This is the innermost of five concentric rings in a cryopump's inlet louver: at about 80 K it must hide the middle of a 20 K panel from anything looking in along the axis, yet let gas pass around it. It stands centrally on a copper cross with 12 mm arms, whose upper face is 12 mm above the inlet face, and the next ring's flat foot starts at 23 mm radius on that same face. Screw heads on the 20 K panel come down to 42 mm above the inlet face and must not be touched; room radiation brings at most 0.8 W, tooling must be cheap, and the yearly need is 300.

Nothing lies inside this ring, so it has to close the centre itself: it is a cup with a flat floor and a flaring wall. The floor gives the solder a flat face on the cross.

The wall climbs 22 mm while its inside radius grows from 9 to 23 mm. With the sheet's thickness the rim reaches 23.7 mm radius, 0.7 mm over the next ring's foot, so no straight path along the axis remains. Gas goes through the 11 mm throat between that foot and the sloping wall. The rim ends 34.8 mm above the inlet face, 7.2 mm short of the cold screw heads.

Soft OFHC copper, 0.8 mm thick, is spun over a small mandrel, with a 3 mm inside corner. That thickness is ample for the heat: 0.8 × 0.026 / (500 × 0.000045) = 0.9 K from rim to floor, using the narrow section at the foot and 500 W/m·K.

The part in CadQuery (millimetres):

```python
"""Louver ring A. z = 0 is the upper face of its floor, 12.8 mm above the inlet face."""

import math

import cadquery as cq

PANEL_T, PANEL_CORNER = 0.8, 3
LOUVER_R, LOUVER_PITCH, LOUVER_LAND, LOUVER_H = 9, 21, 7, 22


def louver_line(k):
    foot = LOUVER_R + k * LOUVER_PITCH
    return [(foot - LOUVER_LAND if k else 0, 0), (foot, 0), (foot + LOUVER_PITCH - LOUVER_LAND, LOUVER_H)]  # the rim just covers the next land's edge


k = 0
line = louver_line(k)
corner = PANEL_CORNER
thickness = PANEL_T

start, foot, rim = line
slope = math.atan2(rim[1] - foot[1], rim[0] - foot[0])
nx, nz = math.sin(slope), -math.cos(slope)  # square to the louver, outward
bend_x = foot[0] - corner * math.tan(slope / 2)  # where the corner arc starts
outer = corner + thickness

result = (
    cq.Workplane("XZ")
    .moveTo(*start)
    .lineTo(bend_x, 0)
    .tangentArcPoint((bend_x + corner * nx, corner + corner * nz), relative=False)
    .lineTo(*rim)
    .lineTo(rim[0] + thickness * nx, rim[1] + thickness * nz)
    .lineTo(bend_x + outer * nx, corner + outer * nz)
    .tangentArcPoint((bend_x, -thickness), relative=False)
    .lineTo(start[0], -thickness)
    .close()
    .revolve(360, (0, 0), (0, 1))
)
```
